Every cabinet door carries a loose stay that props it open. Design the holder, fixed inside the door, that stows the stay and anchors one end of it in use.

The stay is 10 mm round rod: a straight bar with two legs bent down, 460 mm apart between axes, on a 10 mm centre-line bend radius. The legs reach 32 mm below the bar's axis. Stowed, the bar lies level, its axis 15.5 mm from the door's inner face. In use, one leg stays in your part and the other drops into the sill. Wind then pulls on your part with up to 0.5 kN.

The door is painted steel sheet, outdoors. Crews work beside it with bare forearms. 1,200 a year.

An angle of 2.5 mm S235 does it: one 28 mm leg lies flat on the door for welding, the other stands out as a shelf. At 516 mm long it passes both stay legs by 28 mm.

Two slots, 21 × 11 mm, take the legs. The 11 mm width lets the rod drop in freely. The length is for the bends: where the rod passes the shelf it is still curving inward, and in a round hole the bar would hang on its corners instead of lying on the shelf.

The wind's 0.5 kN on a 10 mm leg gives 500 / (10 × 2.5) = 20 MPa in bearing.

For the crew's arms, the shelf's outer corners are mitred by 20 mm and its free edges broken by 0.4 mm. Laser, a deburring pass for those edges and one fold make the whole shape; it is painted with the door.

CAD program (CadQuery, mm):

```python
"""Stay rail. An angle with mitred ends; the stay is stowed in its slots."""

import cadquery as cq

EDGE_BREAK = 0.4  # on cut edges that a hand meets
SHEET = 2.5  # and its inside bend radius
FOLD = 2 * SHEET  # the outside radius of a bend
STAY_L = 460
STAY_Y = 18
STAY_SHELF = 28
ROD_D = 10

half = STAY_L / 2 + STAY_SHELF
rail = (
    cq.Workplane("YZ")
    .moveTo(0, -STAY_SHELF)
    .lineTo(0, -FOLD)
    .tangentArcPoint((FOLD, 0), relative=False)
    .lineTo(STAY_SHELF, 0)
    .lineTo(STAY_SHELF, -SHEET)
    .lineTo(FOLD, -SHEET)
    .tangentArcPoint((SHEET, -FOLD), relative=False)
    .lineTo(SHEET, -STAY_SHELF)
    .close()
    .extrude(half, both=True)
)

# Mitred ends, then the edges along the cuts of the shelf
rail = rail.edges("|Z").edges(">Y").chamfer(20)
rail = (
    rail.edges("not |Z")
    .filter(lambda e: e.Center().y > STAY_SHELF / 2)
    .chamfer(EDGE_BREAK)
)

slots = (
    cq.Workplane("XY")
    .pushPoints([(s * (STAY_L - ROD_D) / 2, STAY_Y - SHEET) for s in (-1, 1)])
    .slot2D(21, 11)
    .extrude(-SHEET)
)

result = rail.cut(slots)
```
